- Link between shoulder and elbow of a robot that lifts 35 kg. The two axes are parallel and 770 mm apart.
- Datum: the shoulder reducer's output face. It centres on 204 mm and has twelve M12 threads on a 160 mm circle.
- Elbow reducer's output face: 78 mm nearer the robot's middle, looking the same way; centres on 128 mm, twelve M10 threads on 92.
- Both sets of screws go in from the outer side.
- A 10 mm pin clocks each reducer on the line through both axes: 80 mm from the shoulder axis toward the elbow, and 30 mm beyond the elbow's.
- A sheet cover closes each set of screws in: eight M5 on a 250 mm circle at the shoulder, six on 130 at the elbow.
- 8 mm pins set the joints' zeros: 175 mm from the shoulder axis toward the elbow, with that joint at −75°; and 120.5 mm from the elbow axis, 77.8 beyond it and 92 to the rear of the upright arm, with that one at −55°.
- Peaks: 3,900 N m at the shoulder, 1,960 at the elbow, and 2,040 N m of twist to and fro when the robot slews.
- Shoulder stops: crush tubes meet the arm 178 mm from the axis, 28 to 68 mm inboard of the datum, with up to 66 kN.
- Elbow stops: two crush tubes, 30 × 15 × 45 mm, rest on the arm 114 mm from the elbow axis, on seats 77 mm inboard of the datum, and pass on 33 kN.
- A cable bundle is clamped along the outer side.
- Every kilogram loads the shoulder drive.
- 500 a year.

Twist to and fro sets the shape: a closed tube resists it with the least metal. The arm is a hollow A356 sand casting, aged to T6.

At its slimmest the section is about 166 × 82 mm. Twist gives 2.04 × 10⁶ / (2 × 10,000 × 10) = 10 MPa in a plain 10 mm wall. The core needs support, so the outer wall has two windows of 70 × 46, and stress gathers at their edges. There that wall is 16 mm thick, and the inner one, with two smaller holes, 12.

At each end a hub carries the reducer. Its screws stand in a well on the outer side, on a floor 22 mm thick at the shoulder and 19 at the elbow. The floors are milled to take steel rings that spread the screws' load over the soft casting.

A solid lug meets the shoulder's crush tubes, and a quadrant round the elbow carries the other two. All machining is done from two sides.

The part in CadQuery (millimetres):

```python
"""Lower arm. x runs from the shoulder axis to the elbow's, y toward the outer side, and z to the rear when the arm stands upright.
The brief's datum, the shoulder reducer's output face, is y = 203."""

import math
import cadquery as cq


class Cut:
    def __init__(self, kind, way, spots, size, depth, inner=0, turn=0):
        self.kind, self.way, self.spots, self.size = kind, way, spots, size
        self.depth, self.inner, self.turn = depth, inner, turn


class Reducer:
    def __init__(self, output_d, flange_to, output_rings, dowel):  # dowel: x, diameter
        self.output_d, self.flange_to, self.output_rings, self.dowel = output_d, flange_to, output_rings, dowel


class Buffer:
    """It lies on a ledge, at a radius, beside the flank of the lug that meets it."""

    def __init__(self, length, screw, radius, flank, ledge):
        self.length, self.screw, self.radius, self.flank, self.ledge = length, screw, radius, flank, ledge


WAYS = {"+Y": (0, 1, 0), "-Y": (0, -1, 0)}


def polar(radius, angle):
    return radius * math.cos(math.radians(angle)), radius * math.sin(math.radians(angle))


def ring(centre, circle, count):
    """Points on a circle round a centre, in the plane square to Y."""
    x, y, z = centre
    return [(x + a, y, z + b) for a, b in (polar(circle / 2, (180 + 360 * k) / count) for k in range(count))]


PITCH = {3: 0.5, 4: 0.7, 5: 0.8, 6: 1, 8: 1.25, 10: 1.5, 12: 1.75, 16: 2}  # ISO 261
CLEAR = {3: 3.4, 4: 4.5, 5: 5.5, 6: 6.6, 8: 9, 10: 11, 12: 13.5, 16: 18}  # ISO 273 medium, except M16, which has 17.5 there
STOCK = 3
DRAFT = 1.2
LEAD_IN = 0.6
ZERO_PIN = 8
LOWER_ARM = 770
RANGES = {"J1": (-170, 170), "J2": (-100, 160), "J3": (-175, 78), "J4": (-200, 200), "J5": (-140, 140), "J6": (-450, 450)}
OVERRUN = 2  # J2 and J3 meet their buffers so far beyond their ranges
MASTERING = {"J1": 0, "J2": -75, "J3": -55}  # here a pin passes through the zero holes of both links; J4 to J6 have witness marks at 0
J2_UNIT = Reducer(204, 68, ((160, 12, 12),), (80, 10))  # cycloidal, size 160
J3_UNIT = Reducer(128, 55, ((92, 12, 10),), (30, 10))  # cycloidal, size 80
J2_CASE_Y = 135
J2_BUFFER, J2_BUFFER_Y = Buffer(70, 6, 178, 26, 20), J2_CASE_Y
J2_LUG, J2_ZERO_R = [(147, J2_BUFFER_Y - 1, 4), (208, J2_BUFFER_Y - 1, 4), (228, 204), (147, 204)], 175


def buffer_foot(buffer):
    """How far from the middle of the lug the buffer's abutment stands."""
    return buffer.flank + buffer.length


ARM_ROWS = [(-148, 205, 290, -148, 148, 5, 0), (70, 204, 288, -138, 128, 5, 0), (200, 194, 282, -116, 72, 4.5, 0), (330, 178, 264, -96, 76, 4.5, 0),
            (500, 156, 238, -66, 100, 4.5, 0), (600, 142, 222, -56, 132, 4.5, 0), (680, 130, 208, -62, 150, 4.5, 0), (848, 127, 198, -78, 112, 5, 0)]
ARM_ENDS = dict(start=(148, "y"), end=(78, "y"))
ARM_EAR, ARM_EAR_Y, ARM_EAR_T = [(520, 94), (608, 139, 260), (700, 230, 5), (714, 230, 5), (719, 136), (680, 139), (600, 124)], 174, 22
ARM_STEP, ARM_STEP_TOP = [(586, 145, 2), (672, 132.5, 2), (672, 170), (586, 176)], 130
ARM_ROOM = [(135, 208, 274, -108, 72, 4, 0), (200, 205, 270, -106, 62, 4, 0), (330, 190, 248, -86, 66, 4, 0), (500, 168, 222, -56, 90, 4, 0),
            (600, 154, 206, -46, 120, 4, 0), (695, 143, 203, -48, 132, 4, 0)]
ARM_J2_Y, ARM_J3_Y = J2_CASE_Y + J2_UNIT.flange_to - STOCK, 122


class Hub:
    def __init__(self, x, face, seat_r, floor, well_r, rim, rim_r, screws, count):
        self.x, self.face, self.seat_r, self.floor, self.well_r = x, face, seat_r, floor, well_r
        self.rim, self.rim_r, self.screws, self.count = rim, rim_r, screws, count


SHOULDER_HUB = Hub(0, ARM_J2_Y, 122, 225, 114, 293, 136, 250, 8)
ELBOW_HUB = Hub(LOWER_ARM, ARM_J3_Y, 71, 144, 58, 202, 72, 130, 6)
THRUST_RINGS = {"J2": (134, 186), "J3": (70, 113)}
J3_BUFFER, J3_BUFFER_Y = Buffer(45, 5, 114, 24, 14), 126
QUADRANT_R, QUADRANT_Y, J3_ZERO = 147, (110, 144), (11, 120)
J3_ENDS = [(end + side * OVERRUN, -side) for end, side in zip(RANGES["J3"], (-1, 1))]


def by_elbow(angle, x, y, z):
    """Where a point of the elbow lies on the lower arm at that angle of J3."""
    c, s = polar(1, 90 + angle)
    return LOWER_ARM + x * c + z * s, y, z * c - x * s


J3_BUFFER_SCREWS = [by_elbow(angle, side * (buffer_foot(J3_BUFFER) - J3_BUFFER.ledge / 2), J3_BUFFER_Y, -J3_BUFFER.radius) for angle, side in J3_ENDS]
ARM_WINDOWS, ARM_WINDOW = (320, 530), (70, 46)
ARM_PADS = [(215, 296), (648, 226)]
ARM_CLIP_ANGLE = 40
ARM_CLIPS = [(ARM_PADS[0][0], ARM_PADS[0][1], 22), (ARM_PADS[1][0] + polar(22, 90 - ARM_CLIP_ANGLE)[0], ARM_PADS[1][1], polar(22, 90 - ARM_CLIP_ANGLE)[1])]
ARM_PLUGS, ARM_PLUG_D = [(255, 186, -18), (545, 149, 18)], 32
ARM_CUTS = {}
for joint, hub, unit in (("J2", SHOULDER_HUB, J2_UNIT), ("J3", ELBOW_HUB, J3_UNIT)):
    circle, count, thread = unit.output_rings[0]
    ARM_CUTS |= {
        f"{joint} cover face": Cut("face", "+Y", [(hub.x, hub.rim, 0)], 2 * hub.rim_r + 4, 6),
        f"{joint} thrust ring seat": Cut("pocket", "+Y", [(hub.x, hub.floor, 0)], THRUST_RINGS[joint][1] + 1, 5),
        f"{joint} cover threads": Cut("tap", "+Y", ring((hub.x, hub.rim, 0), hub.screws, hub.count), 5, 11),
        f"{joint} face": Cut("pocket", "-Y", [(hub.x, hub.face, 0)], 2 * hub.seat_r + 14, 14),
        f"{joint} dowel": Cut("ream", "-Y", [(hub.x + unit.dowel[0], hub.face + STOCK, 0)], unit.dowel[1], unit.dowel[1]),
        f"{joint} seat": Cut("seat", "-Y", [(hub.x, hub.face + STOCK, 0)], unit.output_d, STOCK),
        f"{joint} holes": Cut("drill", "-Y", ring((hub.x, hub.face + STOCK, 0), circle, count), CLEAR[thread], hub.floor - hub.face),
    }
ARM_CUTS |= {
    "clamp pads": Cut("face", "+Y", [(x, y, 0) for x, y in ARM_PADS], 70, 5),
    "clamp threads": Cut("tap", "+Y", ARM_CLIPS, 6, 11),
    "plug holes": Cut("sink", "-Y", [(x, y + 17, z) for x, y, z in ARM_PLUGS], ARM_PLUG_D, 22),
    **{f"{name} {k}": Cut("pocket", "-Y", [by_elbow(angle, side * (reach - size[1] / 2), floor, -J3_BUFFER.radius - 2)], size, floor - QUADRANT_Y[0], turn=-angle)
       for k, (angle, side) in enumerate(J3_ENDS, 1)
       for name, reach, size, floor in (("buffer seat", buffer_foot(J3_BUFFER), (56, 40, 11), J3_BUFFER_Y),
                                        ("lug way", buffer_foot(J3_BUFFER) - J3_BUFFER.ledge, (66, 70, 11), J3_BUFFER_Y + 3))},
    "buffer threads": Cut("tap", "-Y", J3_BUFFER_SCREWS, J3_BUFFER.screw, 12, 13.5),
    "J2 zero hole": Cut("ream", "-Y", [(J2_ZERO_R, J2_LUG[0][1], 0)], ZERO_PIN, 10),
    "J3 zero hole": Cut("ream", "-Y", [by_elbow(MASTERING["J3"], J3_ZERO[0], QUADRANT_Y[0], J3_ZERO[1])], ZERO_PIN, QUADRANT_Y[1] - QUADRANT_Y[0]),
}


def section(x, y0, y1, z0, z1, n, mid, slope):
    """The outline across X at x: y0 to y1 wide at height mid, z0 to z1 high. n: 2 an ellipse, 3 full, 6 nearly square. Both halves lean in from mid by slope, the draft."""
    y, half, edges = (y0 + y1) / 2, (y1 - y0) / 2, []
    for high in (z1 - mid, z0 - mid):
        lean = min(slope * abs(high), 0.6 * half)
        turns = [k * math.pi / 400 for k in range(401)]
        rise = [abs(math.sin(t)) ** (2 / n) if 0 < k < 400 else 0 for k, t in enumerate(turns)]
        fine = [cq.Vector(x, y + (half - lean * r) * math.copysign(abs(math.cos(t)) ** (2 / n), math.cos(t)), mid + high * r) for t, r in zip(turns, rise)]
        run = [0]
        for a, b in zip(fine, fine[1:]):
            run.append(run[-1] + (b - a).Length)
        points, i = [fine[0]], 0
        for k in range(1, 12):
            s = run[-1] * k / 12
            while run[i + 1] <= s:
                i += 1
            points.append(fine[i] + (fine[i + 1] - fine[i]) * ((s - run[i]) / (run[i + 1] - run[i])))
        points.append(fine[-1])
        ways = [cq.Vector(0, -lean, way * high).normalized() * (run[-1] / 12) for way in (1, -1)]
        edges.append(cq.Edge.makeSpline(points, tangents=ways, parameters=list(range(13)), scale=False))
    return cq.Wire.assembleEdges(edges)


def rounded(s, depth, how):
    """Rows that close the end s over depth: a barrel about "y", or "flat" with an edge of that radius."""
    x, y0, y1, z0, z1, n, mid = s
    out = []
    for f in (0.12, 0.2, 0.3, 0.4, 0.5, 0.6, 0.7, 0.8, 0.87, 0.93, 0.97, 0.99, 1):
        fz = {"y": f, "flat": 1}[how]
        edge = abs(depth) * (1 - f) * (how == "flat")
        out.append((x + depth * (1 - math.sqrt(1 - f * f)), y0 + edge, y1 - edge, mid + (z0 - mid) * fz + edge, mid + (z1 - mid) * fz - edge, n, mid))
    return out


def even(rows):
    """Rows at even steps, on curves that pass through the given ones and never overshoot them: a loft through uneven sections bulges."""
    steps = [math.hypot(b[0] - a[0], max(abs(v - u) for u, v in zip(a[1:5], b[1:5]))) for a, b in zip(rows, rows[1:])]
    rates = [[(v - u) / h for u, v in zip(a, b)] for a, b, h in zip(rows, rows[1:], steps)]
    slopes = [rates[0], *([2 * p * q / (p + q) if p * q > 0 else 0 for p, q in zip(a, b)] for a, b in zip(rates, rates[1:])), rates[-1]]
    out, count = [], min(max(round(sum(steps) / 15), 20), 40)
    for i in range(count):
        s, k = i * sum(steps) / (count - 1), 0
        while k < len(steps) - 1 and s > steps[k]:
            s, k = s - steps[k], k + 1
        t, h = s / steps[k], steps[k]
        out.append([(1 + 2 * t) * (1 - t) ** 2 * a + t * (1 - t) ** 2 * h * p + t * t * (3 - 2 * t) * b + t * t * (t - 1) * h * q
                    for a, b, p, q in zip(rows[k], rows[k + 1], slopes[k], slopes[k + 1])])
    return out


def body(rows, start, end, draft=1.5):
    """A smooth solid along X through rows (x, y0, y1, z0, z1, n, mid).
    start, end: (depth, "y" or "flat") closes that end inside the first or last x, round or with an edge radius, and the next row lies further in than depth."""
    for way, (depth, how) in ((1, start), (-1, end)):
        first, *rest = rows[::way]
        rows = (rounded(first, way * depth, how) + rest)[::way]
    rows = even(rows)
    near = [(rows[max(k - 1, 0)], rows[min(k + 1, len(rows) - 1)]) for k in range(len(rows))]
    steep = [min(math.hypot(1, max(abs(b[1] - a[1]), abs(b[2] - a[2])) / (b[0] - a[0])), 4) for a, b in near]
    return cq.Workplane(obj=cq.Solid.makeLoft([section(*r, math.tan(math.radians(draft)) * s) for r, s in zip(rows, steep)]))


def facing(way, origin=(0, 0, 0)):
    """The plane through origin that looks that way."""
    return cq.Plane(origin, (1, 0, 0), WAYS[way])


def outline(points):
    """A closed outline through (x, y) or (x, y, corner radius)."""
    corners = [p[:2] for p in points]
    sketch = cq.Sketch().polygon([*corners, corners[0]])
    for x, y, radius in (p for p in points if len(p) > 2):
        sketch = sketch.reset().vertices(cq.selectors.NearestToPointSelector((x, y, 0))).fillet(radius)
    return sketch.reset()


def patch(size):
    """A circle of that diameter, or a rectangle (width, height, corner radius)."""
    if not isinstance(size, tuple):
        return cq.Sketch().circle(size / 2)
    width, height, radius = size
    return cq.Sketch().rect(width, height).vertices().fillet(radius).reset()


def spin(points, plane="XZ", centre=(0, 0, 0)):
    """Revolves (radius, along) points about the plane's upright axis through centre."""
    return cq.Workplane(plane, origin=centre).placeSketch(outline(points)).revolve(360, (0, 0, 0), (0, 1, 0))


def rod(size, start, end):
    return cq.Workplane("XY", origin=(0, 0, start)).placeSketch(patch(size)).extrude(end - start)


def barrel(points, x):
    """A body revolved about Y at x, which lies in the parting plane; both its ends fall away from the parting."""
    start, end, r = points[0][1], points[-1][1], max(p[0] for p in points) + 1
    fall = r * math.tan(math.radians(DRAFT))
    drafted = (
        cq.Workplane("YZ", origin=(x - r, 0, 0))
        .polyline([(start + 0.1, 0), (start + 0.1 + fall, -r), (end - 0.1 - fall, -r), (end - 0.1, 0), (end - 0.1 - fall, r), (start + 0.1 + fall, r)])
        .close()
        .extrude(2 * r)
    )
    return spin([(0, start), *points, (0, end)], "XY", (x, 0, 0)).intersect(drafted)


def across(points):
    """A prism along Y, through the whole arm, over an outline of (x, z) points."""
    return cq.Workplane("XZ", origin=(0, 200, 0)).placeSketch(outline(points)).extrude(400)


def tap_drill(thread):
    return round(thread - PITCH[thread] + 0.001, 1)


def drilled_depth(cut):
    return {"tap": cut.inner or cut.depth + 3 * PITCH.get(cut.size, 0), "ream": cut.depth + 1}.get(cut.kind, cut.depth)


def cutter(cut):
    """What one such feature takes away, about the origin, open toward +z."""
    if cut.kind in ("drill", "tap", "ream"):
        r = cut.size / 2
        pilot, deep = {"tap": tap_drill(cut.size) / 2 if cut.kind == "tap" else 0, "ream": r - 0.125}.get(cut.kind, r), drilled_depth(cut)
        hole = spin([(0, 0), (pilot, 0), (pilot, -deep), (0, -deep - 0.6 * pilot)])
        return hole if cut.kind == "drill" else hole.union(rod(cut.size, -cut.depth, 0))
    if cut.kind == "seat":
        r = cut.size / 2
        return spin([(0, 0), (r, 0), (r, cut.depth - LEAD_IN), (r + LEAD_IN, cut.depth), (0, cut.depth)])
    return rod(cut.size, 0, cut.depth)


def machine(part, cuts):
    tools = []
    for cut in cuts.values():
        tool, turn = cutter(cut).val(), cq.Location((0, 0, 0), (0, 0, 1), cut.turn)
        tools += [tool.moved(cq.Location(facing(cut.way, spot)) * turn) for spot in cut.spots]
    return part.cut(cq.Workplane().newObject(tools))


def arm_body():
    quadrant = barrel([(QUADRANT_R, y) for y in QUADRANT_Y], LOWER_ARM).intersect(
        across([(LOWER_ARM + x, z) for x, z in ((-7, -5), (160, -5), (160, 160), (-4, 160), (-8, 0))]))
    ear = (
        cq.Workplane("XY", origin=(LOWER_ARM, ARM_EAR_Y, 0))
        .placeSketch(patch((LOWER_ARM, ARM_EAR_T, 8)))
        .extrude(240, taper=DRAFT)
        .intersect(across(ARM_EAR))
    )
    arm = body(ARM_ROWS, **ARM_ENDS)
    for hub in (SHOULDER_HUB, ELBOW_HUB):
        arm = arm.union(barrel([(hub.seat_r, hub.face - 5), (hub.seat_r, hub.floor), (hub.rim_r, hub.floor + 20), (hub.rim_r, hub.rim + 5)], hub.x))
    for x, y in ARM_PADS:
        arm = arm.union(barrel([(38, y - 30), (31, y + 3)], x))
    lug = cq.Workplane("XY").placeSketch(outline(J2_LUG)).extrude(J2_BUFFER.flank, taper=DRAFT).mirror("XY", union=True)
    step = cq.Workplane("XY").placeSketch(outline(ARM_STEP)).extrude(ARM_STEP_TOP, taper=DRAFT)
    return arm.union(lug).union(step).union(quadrant).union(ear)


def arm_room():
    windows = cq.Workplane("XZ", origin=(0, 200, 0)).pushPoints([(x, 0) for x in ARM_WINDOWS]).slot2D(*ARM_WINDOW).extrude(-120)
    rib = cq.Workplane("XZ", origin=(J2_ZERO_R - 15, 190, 0)).placeSketch(patch((130, 40, 12))).extrude(-110)
    return body(ARM_ROOM, start=(20, "flat"), end=(20, "flat")).union(windows).cut(rib)  # a rib ties the lug to the hub and the far wall


def arm_well(hub):
    return spin([(0, hub.floor + 2), (hub.well_r, hub.floor + 2, 3), (hub.well_r, hub.rim + 50), (0, hub.rim + 53)], "XY", (hub.x, 0, 0))


arm = arm_body().cut(arm_room()).cut(arm_well(SHOULDER_HUB)).cut(arm_well(ELBOW_HUB))

result = machine(arm, ARM_CUTS)
```
